- Two of these form the flanks of a hollow welded gooseneck, which carries a camera head ahead of and above a crane boom's tip.
- Datum: the 12 mm nose pivot, which passes through both flanks, 84 mm apart inside.
- Head socket plate: upper face 406 mm above the pivot, bore centre 520 mm ahead. A nut 88 mm across turns on top of it.
- Inside the limb, a block is screwed in 116 to 218 mm from the pivot, along a line rising forward at 63 degrees: M5 at 160 and 201 mm along, 13 mm ahead of and 23 mm behind that line. An M8 screw crosses at 130 mm along, 18 mm behind.
- Camera and head turn below the socket, on a radius of 345 mm about a point 77 mm below pivot height and 520 mm ahead.
- Load: 110 N m at the pivot end, shared by both.
- Outdoors; 120 a year.

A flat plate is the simplest flank for a welded box, and all its holes and edges lie in one plane. I cut it by laser from 4 mm 5052-H32, which welds well and stands weather, and break its edges on the router.

The limb follows the block's 63 degree line and is 54 mm deep. Across a pair of screw holes, two plates alone have a modulus of about 2,800 mm³, so 110 N m gives 39 MPa before the webs help. The limb stays some 130 mm clear of the turning camera.

Above the knee, a 52 mm deep arm stands on the socket plate. Its front slopes off at 40 degrees and ends 22 mm behind the socket's centre. The nut reaches only 13 mm back where it passes the flank, so it turns freely.

The pivot hole is reamed in line after welding, since heat moves the plates. The gooseneck is then coated.

The model, in OpenSCAD:

```openscad
// Neck side, drawn lying flat: the nose pivot is the origin, x runs rearward and y runs up.

$fn = 96;
eps = 0.01;

NOSE_PIN = 12;
// the sloping limb's faces, from the pivot
NECK_SLOPE = 63;
NECK_FRONT = -22;
NECK_BACK = 32;
NECK_TOP = 458;
NECK_UNDER = 406;
NECK_BROW = -436;
NECK_BROW_SLOPE = 40;
NECK_SIDE_T = 4;
WEB_T = 3;
WEB_BEND = 4;
NECK_SCREWS = [for (across = [-13, 23], along = [160, 201]) [across, along]];
NECK_LOCK = [18, 130];
CLEAR_5 = 5.5;

NECK_TIP = NECK_BROW - (NECK_TOP - NECK_UNDER) / tan(NECK_BROW_SLOPE);

function on_slope(across, along) = [
    across * sin(NECK_SLOPE) - along * cos(NECK_SLOPE),
    across * cos(NECK_SLOPE) + along * sin(NECK_SLOPE)
];

// Where a line along the slope reaches this height.
function knee(across, height) =
    [(across - height * cos(NECK_SLOPE)) / sin(NECK_SLOPE), height];

function unit(v) = v / norm(v);

// The arc of radius r that rounds corner p between its neighbours a and b.
function corner_arc(a, p, b, r) =
    let (
        u = unit(a - p),
        v = unit(b - p),
        half = acos(u * v) / 2,
        centre = p + unit(u + v) * r / sin(half),
        from = p + u * r / tan(half) - centre,
        start = atan2(from.y, from.x),
        turn = 180 - 2 * half,
        way = cross(-u, v) > 0 ? 1 : -1,
        steps = max(2, ceil(turn * $fn / 360))
    )
    [for (i = [0 : steps])
        let (angle = start + way * turn * i / steps)
        centre + r * [cos(angle), sin(angle)]];

// A polygon of corners [x, y, radius].
module outline(corners) {
    n = len(corners);
    xy = [for (c = corners) [c.x, c.y]];
    polygon([for (i = [0 : n - 1])
        each corner_arc(xy[(i + n - 1) % n], xy[i], xy[(i + 1) % n], corners[i][2])]);
}

module drill(places, d, depth) {
    for (place = places)
        translate([place.x, place.y, -eps])
            cylinder(d = d, h = depth + 2 * eps);
}

difference() {
    linear_extrude(NECK_SIDE_T)
        outline([
            [each on_slope(NECK_FRONT, NECK_FRONT), 21],
            [each on_slope(NECK_BACK - 8, NECK_FRONT), 21],
            [each on_slope(NECK_BACK, 50), 60],
            [each knee(NECK_BACK, NECK_TOP), WEB_BEND + WEB_T],
            [NECK_BROW, NECK_TOP, WEB_BEND + WEB_T],
            [NECK_TIP, NECK_UNDER, 1],
            [each knee(NECK_FRONT, NECK_UNDER), WEB_BEND]
        ]);

    drill([[0, 0]], NOSE_PIN + 0.1, NECK_SIDE_T);
    drill([for (s = NECK_SCREWS) on_slope(s[0], s[1])], CLEAR_5, NECK_SIDE_T);
    drill([on_slope(NECK_LOCK[0], NECK_LOCK[1])], 8.5, NECK_SIDE_T);
}
```
